One on each side of a robot mower, this piece carries a driven wheel's shaft and joins its gearbox to the body. Datum: the body's mounting face, z outward along the shaft, mm.

- Body: a 66 square face, with holes for 3.5 mm screws at (±25.5, ±25.5).
- Gearbox behind the face: four M3 threads on a 41 circle, and a spigot 27.92 across that enters by 2.
- Shaft 12, with a collar from z 10 to 14 between two 6001 bearings (28 x 8), at z 2 to 10 and 14 to 22. Outside them sits a 12 x 24 x 5 lip seal.
- The wheel starts at z 18; its hollow, 38 across, runs to z 31.
- Load: the whole mower, 116 N, on one tyre at z 41; 5 N m peak drive torque.
- Hose jets and mud. 40,000 a year.

The load stands well outside the bearings: the outer one takes 116 x (41 - 6) / 12 = 338 N. On a 28 x 8 mm seat that is 1.5 MPa, which glass-filled nylon carries easily, so metal is not needed. PA6-GF30 is injection moulded, and the bearing seat is then bored to 27.98 mm in one pass, 22 mm deep. Moulding draft would leave the bearings loose and out of line.

The outer bearing stops on a shoulder at z 22, and the gearbox's spigot closes the stack from behind, so no retaining ring is needed. The same bore centres the gearbox. A 1.2 mm deep face groove takes a 1.5 mm O-ring against it, squeezed by a fifth.

The square shell is 16.5 mm high and stays 1.5 mm off the wheel. Only the slim hub, with the lip seal at its end, reaches on into the wheel's hollow, to z 29.5. Four ribs tie that hub to the square's walls.

CAD program (CadQuery, mm):

```python
"""Axle housing."""

import math
import cadquery as cq

WALL = 3
DRAFT = 1
RIB_DRAFT = 0.6
CLEAR = 3.9
FACE_GROOVE = 1.2
FLANGE_O_RING = 31
WHEEL_Y = 149
AXLE_BOSS = 66
AXLE_FACE_Y = 131
AXLE_SCREW = 25.5
GEARBOX_PCD = 41
WHEEL_BEARINGS = (2, 14)
AXLE_SEAT = (27.98, WHEEL_BEARINGS[1] + 8)  # bore and depth for two 6001 bearings


def lean(height, angle=DRAFT):
    return abs(height) * math.tan(math.radians(angle))


def square(z, grow):
    """The rounded square outline at height z, moved outward by grow."""
    side = AXLE_BOSS + 2 * grow
    return cq.Sketch().rect(side, side).vertices().fillet(8 + grow).moved(cq.Location((0, 0, z)))


def prism(z0, z1, grow=0.0):
    """The square, grown by so much at z0, that narrows toward z1 by the draft angle."""
    return cq.Workplane("XY").placeSketch(square(z0, grow), square(z1, grow - lean(z1 - z0))).loft(ruled=True)


def lathe(profile):
    """A profile (radius, z), turned about z."""
    return cq.Workplane("XZ").polyline(profile).close().revolve(360, (0, 0, 0), (0, 1, 0))


WHEEL_OFFSET = WHEEL_Y - AXLE_FACE_Y
end = AXLE_SEAT[1]

housing = prism(0, WHEEL_OFFSET - 1.5).cut(prism(WHEEL_OFFSET, WALL, -2.6))

boss = lathe([(0, 1), (17.2, 1), (16.9, end + 2), (15.2, end + 2.6), (15, end + 7.5), (0, end + 7.5)])

# Drafted ribs from the boss to the wall, 2 thick at the tip
rib_height = WHEEL_OFFSET - 3 - 2
rib_grow = 2 * lean(rib_height, RIB_DRAFT)
ribs = (
    cq.Workplane("XY", origin=(0, 0, 2))
    .polarArray((16 + 31.5) / 2, 0, 360, 4)
    .rect(31.5 - 16 + rib_grow, 2 + rib_grow)
    .extrude(rib_height, taper=RIB_DRAFT)
)
housing = housing.union(boss).union(ribs)

# The cored bore, and the seat of a 12 x 24 x 5 lip seal
bore = lathe([
    (0, 0), (14.6, 0), (13.85, 0.8), (13.62, end), (11, end), (11, end + 2),
    (11.98, end + 2), (11.98, end + 7), (12.4, end + 7.5), (0, end + 7.5),
])
groove = (
    cq.Workplane("XY")
    .circle((FLANGE_O_RING + 4) / 2)
    .circle((FLANGE_O_RING - 0.2) / 2)
    .extrude(FACE_GROOVE)
)
axle_screws = (
    cq.Workplane("XY", origin=(0, 0, -1))
    .rarray(2 * AXLE_SCREW, 2 * AXLE_SCREW, 2, 2)
    .circle(CLEAR / 2)
    .extrude(5)
)
gearbox_screws = (
    cq.Workplane("XY", origin=(0, 0, -1))
    .polarArray(GEARBOX_PCD / 2, 45, 360, 4)
    .circle(3.3 / 2)
    .extrude(5)
)
housing = housing.cut(bore).cut(groove).cut(axle_screws).cut(gearbox_screws)

# The bearing seat
result = housing.cut(cq.Workplane("XY").circle(AXLE_SEAT[0] / 2).extrude(AXLE_SEAT[1]))
```
